- Member of the welded frame that carries four suction cups on a glass lifter. Two join the frame's main tubes.
- Main tubes: 35 mm square, parallel, 165 mm apart between their facing sides.
- Datum: the middle of that gap.
- An arm tube, 35 mm square, lies along the part's rear face from 30 mm out and runs on over the main tube. Its cup is 440 mm out.
- Load: a flat 300 kg pane pulls 736 N on that cup, square to the frame.
- The glass-side face carries an air distributor with two M4 screws 28 mm apart and a vacuum tank with two M4 screws 92 mm apart, both centred. The inside of the part can't be reached after welding.
- Keep it light: the frame is turned by hand.
- 240 a year.

With both ends welded shut, nuts can't be held inside. The glass-side wall therefore gets four 6 mm holes for M4 blind rivet nuts, at 14 and 46 mm to each side of the middle.

The part is 35 × 35 × 2 mm S355 tube, sawn square to 165 mm. At 35 mm it is level with the main tubes front and back, so the arm rests flat on both and can be welded along its inner end.

The cup's pull bends the joint by 736 N × 340 mm = 250 N m about the main tube's middle. If this tube took all of it, the stress at a rivet nut hole would be about 110 MPa, well below S355's yield. The main tube takes a share, so the thin wall is enough and saves mass.

It is powder coated with the finished frame, and the rivet nuts are set afterwards.

The part in build123d (millimetres):

```python
"""Cross tube. z runs along it from one end, so the brief's datum, the middle of the gap, is at z = 82.5; +y is the glass side."""

from collections import namedtuple
from math import radians, tan
from build123d import *

Hole = namedtuple("Hole", "at along d depth tap tap_depth pitch reamed", defaults=(0, 0, 0, False))  # depth: to the drill's tip
RIVET_NUT = (6, 4, 10)  # hole, thread, length; only the hole is cut here, the nut isn't drawn
NY = (0, -1, 0)
SIDES = (-1, 1)
TUBE = 35
TUBE_WALL = 2
TUBE_R = 4
SPINE_X = 100
FEED_SCREW = 14
TANK_SCREW = 46
CROSS = (TUBE, TUBE, TUBE_WALL, TUBE_R, 2 * SPINE_X - TUBE, [Hole((0, TUBE / 2, SPINE_X - TUBE / 2 + x * s), NY, RIVET_NUT[0], 8) for x in (FEED_SCREW, TANK_SCREW) for s in SIDES])


def section(outside, inside=()):
    """Half of a turned piece from (diameter, z) rows; a third number is the radius of the arc that ends there."""
    inside = list(inside) or [(0, outside[-1][1])]
    rows = [*outside, *inside[::-1], *([(0, outside[0][1])] if inside[0][0] == 0 else []), outside[0]]
    with BuildSketch(Plane.XZ) as sketch:
        with BuildLine():
            for a, b in zip(rows, rows[1:]):
                if len(b) > 2:
                    RadiusArc((a[0] / 2, a[1]), (b[0] / 2, b[1]), -b[2])
                else:
                    Line((a[0] / 2, a[1]), (b[0] / 2, b[1]))
        make_face()
    return sketch.sketch


def cutter(hole):
    tip = hole.depth - 0.3 * hole.d
    thread = [(hole.tap, 0), (hole.tap, hole.tap_depth), (hole.d, hole.tap_depth)] if hole.tap else [(hole.d, 0)]
    with BuildPart(mode=Mode.PRIVATE) as tool:
        revolve(section([*thread, (hole.d, tip), (0.01, hole.depth)]), Axis.Z)
    return Plane(hole.at, z_dir=hole.along).location * tool.part


def drill(holes):
    if holes:
        add([cutter(hole) for hole in holes], mode=Mode.SUBTRACT)


def tube(w, h, wall, r, length, holes, mitre=0):
    with BuildPart() as piece:
        with BuildSketch(Plane.XY.offset(-w * bool(mitre))):
            RectangleRounded(w, h, r)
            RectangleRounded(w - 2 * wall, h - 2 * wall, r - wall, mode=Mode.SUBTRACT)
        extrude(amount=length + w * bool(mitre))
        if mitre:
            split(bisect_by=Plane((0, 0, 0), z_dir=(-tan(radians(mitre)), 0, 1)))
        drill(holes)
    return piece.part


result = tube(*CROSS)
```
